This part is the electronics floor of an indoor robot, between its base and its shelf cabinet. Positions are from the centre, x lengthwise. Hexagonal columns, 30 mm across flats, stand above and below at (±272, ±178) on M10 studs and pass 1.5 kN in all. A 2 mm rim strip, 794 x 528 mm outside with 44 mm corners, goes round the edge. Cables rise through slots of 48 x 184 mm at x ±150. M4 screws hold:
- computer, 1.5 kg (0, ±98)
- controller rail (193 and 277, 0)
- inertial sensor (-241 and -189, -95)
- speaker (-345, -148 and -72), which sounds downward
- socket (-355, 131 and 183)
- cameras (±329, ±18) and (±18, ±194)
- side pods (±72, ±190)

M5 screws hold cover brackets at (±142, ±242) and (±252, ±242). Make 120 a year.

Some thirty screws come from above, and nuts below would be out of reach once the deck is on. So the plate carries the threads itself: 5 mm gives an M4 seven turns. I choose 5052 sheet, laser cut and tapped, as it welds to the rim strip and stays light.

The outline is 790 x 524 mm with 42 mm corners, so it fits inside the strip. Columns clamp the plate from both sides round 12 mm holes. Each passes 375 N through about 670 mm², 0.6 MPa, and the plate hardly bends, as the cabinet's weight goes straight down.

That leaves metal to spare. Four windows of 130 x 70 mm take out about 0.47 kg, with 20 mm corner radii. They keep 23 mm of plate to the cable slots and stay clear of the columns. Seven 7 mm holes let the speaker's sound out downward.

CAD program (CadQuery, mm):

```python
"""Deck plate. z = 0 is the ground, 300 below its underside, and the front is at -x."""

import math

import cadquery as cq


def corners(x, y):
    return [(i * x, j * y) for i in (-1, 1) for j in (-1, 1)]


def circle_of(count, pcd, x, y, first=0):
    angles = [math.radians(first + k * 360 / count) for k in range(count)]
    return [(x + pcd / 2 * math.cos(a), y + pcd / 2 * math.sin(a)) for a in angles]


SKIN = 2  # thickness of the rim strip, and of the feet of the pods and camera brackets
PILLAR_X = 272
PILLAR_Y = 178
RISER_X, RISER_L, RISER_W = 150, 184, 48  # cable slots
CAMERA_L = 28
DECK_X = 397
DECK_Y = 264
DECK_R = 44
DECK_Z = 300
PLATE_T = 5
DECK_FLOOR = DECK_Z + PLATE_T
DECK_WINDOW_AT = (160, 150)
DECK_WINDOW = (130, 70, 20)
POD_X = 90
POD_Y = 200
FUNNEL = 21
OBLONG_X = 197
RAIL_L = 100
HARNESS_X = -355
HARNESS_Y = 157
COMPUTER, IMU, SPEAKER = (0, 0), (-215, -95), (-345, -110)
RELAY, SOCKET = (235, 0), (HARNESS_X, HARNESS_Y)
EAR_PITCH = {"socket": 52, "computer": 196, "imu": 52, "speaker": 76}
COVER_X = DECK_X - SKIN
COVER_Y = DECK_Y - SKIN


def ears(place, unit, along_y=True):
    """The two fixing holes of a bought box."""
    x, y = place
    half = EAR_PITCH[unit] / 2
    return [(x, y + i * half) if along_y else (x + i * half, y) for i in (-1, 1)]


DECK_UNIT_SCREWS = [
    *ears(COMPUTER, "computer"),
    *ears(IMU, "imu", along_y=False),
    *ears(SPEAKER, "speaker"),
    *ears(SOCKET, "socket"),
]
RAIL_SCREWS = [(RELAY[0] + i * (RAIL_L / 2 - 8), RELAY[1]) for i in (-1, 1)]
CAMERA_FOOT_SCREWS = [
    *corners(COVER_X + 2 - FUNNEL - CAMERA_L - 19, 18),  # front, rear
    *corners(18, COVER_Y - FUNNEL - CAMERA_L - 19),  # left, right
]
POD_SCREWS = corners(POD_X - 18, POD_Y - 10)
BRACKET_SCREWS = corners(OBLONG_X - 55, COVER_Y - 20) + corners(OBLONG_X + 55, COVER_Y - 20)

windows = (
    cq.Workplane("XY", origin=(0, 0, DECK_Z))
    .pushPoints(corners(*DECK_WINDOW_AT))
    .rect(DECK_WINDOW[0], DECK_WINDOW[1])
    .extrude(PLATE_T)
    .edges("|Z")
    .fillet(DECK_WINDOW[2])
)

plate = (
    cq.Workplane("XY", origin=(0, 0, DECK_Z))
    .rect(2 * COVER_X, 2 * COVER_Y)
    .extrude(PLATE_T)
    .edges("|Z")
    .fillet(DECK_R - SKIN)
    .cut(windows)
    .faces(">Z")
    .workplane(origin=(0, 0, DECK_FLOOR))
    .pushPoints([(-RISER_X, 0), (RISER_X, 0)])
    .slot2D(RISER_L, RISER_W, 90)
    .cutThruAll()
    .pushPoints(corners(PILLAR_X, PILLAR_Y))
    .hole(12)
    .pushPoints([SPEAKER] + circle_of(6, 28, *SPEAKER, first=90))
    .hole(7)
    .pushPoints(DECK_UNIT_SCREWS + RAIL_SCREWS + POD_SCREWS + CAMERA_FOOT_SCREWS)
    .hole(4)
    .pushPoints(BRACKET_SCREWS)
    .hole(5)
)

result = plate
```
